There's a sheet steel box on the back of the robot's elbow, and a bundle of cables and hoses runs straight through it into the arm. The bundle is 50 mm thick, and it twists and slides as the arm turns. Design the box's lid.

The open side is 164 mm wide and 264 high inside. Take its centre as datum, seen from the back, with up as positive. The bundle's axis passes 6 mm to the right and 70 up. It is guided by a bought snap bushing, which needs a round opening of 62 mm in 3 mm sheet. The two tall side walls have holes for M5 screws, 100 mm above and below the centre and 16 mm in from the rim. The lid comes off when the bundle is changed. Expect spatter and drips. One per robot, 400 a year.

The bushing settles the sheet: it snaps in behind 3 mm, so the lid is 3 mm mild steel. Its opening is 62 mm across, 6 mm to the right and 70 up, on the bundle's axis. At least 30 mm of sheet remains between it and the nearest edge.

Only the two tall sides have flanges, because only those walls have screws. They are 24 mm deep and run the lid's full 263 mm, which stiffens it along its length. Short flanges at top and bottom would add two folds and four open corners to seal. The lid is 1 mm shorter than the opening, and sealant closes that gap. Across its flanges it is 163 mm wide, also 1 mm less than the opening. At the full 164 mm it wouldn't go in, as powder on the four meeting faces alone takes about 0.3 mm; the other 0.7 mm is for the tolerance of the folds. The screws draw walls and flanges together.

Four M5 clinch nuts sit in the flanges, 16 mm from the outer face. The screws come in from outside the box, and no loose nut can fall among the cables. The lid is cut by laser, folded, tumbled and powder coated.

The part in FreeCAD (millimetres):

```python
"""Junction lid. Its outer face is z = 0, and z runs into the box; y is up, and x points left as seen from the back."""

import math
import FreeCAD as App
import Part
from FreeCAD import Vector

ELBOW_UP = 220
SHEET = 3
CLINCH = {4: (5.4, 7.9), 5: (6.4, 8.7)}  # shank and body of a clinch nut

JUNCTION_FACE = Vector(6, 170, 150)


def folded(length, width, high, thick, radius):
    """A sheet with its two X sides folded up."""
    half = length / 2
    flat = half - thick - radius  # half the floor's flat part along X
    bend = thick + radius
    y = -width / 2

    def line(x0, z0, x1, z1):
        return Part.LineSegment(Vector(x0, y, z0), Vector(x1, y, z1)).toShape()

    def arc(side, r, up):
        """A quarter bend, from the floor to the side or back."""
        low = Vector(side * flat, y, bend - r)
        mid = Vector(side * (flat + r * math.sqrt(0.5)), y, bend - r * math.sqrt(0.5))
        top = Vector(side * (flat + r), y, bend)
        return Part.Arc(low, mid, top).toShape() if up else Part.Arc(top, mid, low).toShape()

    profile = Part.Wire([
        line(-flat, 0, flat, 0),
        arc(1, bend, True),
        line(half, bend, half, high),
        line(half, high, half - thick, high),
        line(half - thick, high, half - thick, bend),
        arc(1, radius, False),
        line(flat, thick, -flat, thick),
        arc(-1, radius, True),
        line(-half + thick, bend, -half + thick, high),
        line(-half + thick, high, -half, high),
        line(-half, high, -half, bend),
        arc(-1, bend, False),
    ])
    return Part.Face(profile).extrude(Vector(0, width, 0))


JUNCTION_LENGTH, JUNCTION_WIDTH = 170, 270  # the box that the lid closes
LID_LENGTH = JUNCTION_LENGTH - 2 * SHEET - 1  # 1 less than the opening each way, for powder and folds
LID_WIDTH = JUNCTION_WIDTH - 2 * SHEET - 1
LID_HIGH = 24
RING_WINDOW = 62
ROLL_AT = (-JUNCTION_FACE.x, JUNCTION_FACE.z - ELBOW_UP)  # where the bundle's axis passes the box, whose y points down

# Holes in the sheet for clinch nuts
JUNCTION_LID_NUTS = [
    Part.makeCylinder(CLINCH[5][0] / 2, SHEET + 2, Vector(side * (LID_LENGTH / 2 + 1), y, 16), Vector(-side, 0, 0))
    for side in (1, -1) for y in (-100, 100)
]
JUNCTION_LID_WINDOW = Part.makeCylinder(RING_WINDOW / 2, SHEET + 2, Vector(ROLL_AT[0], -ROLL_AT[1], -1))

result = folded(LID_LENGTH, LID_WIDTH, LID_HIGH, SHEET, SHEET).cut([JUNCTION_LID_WINDOW, *JUNCTION_LID_NUTS])
Part.show(result)
```
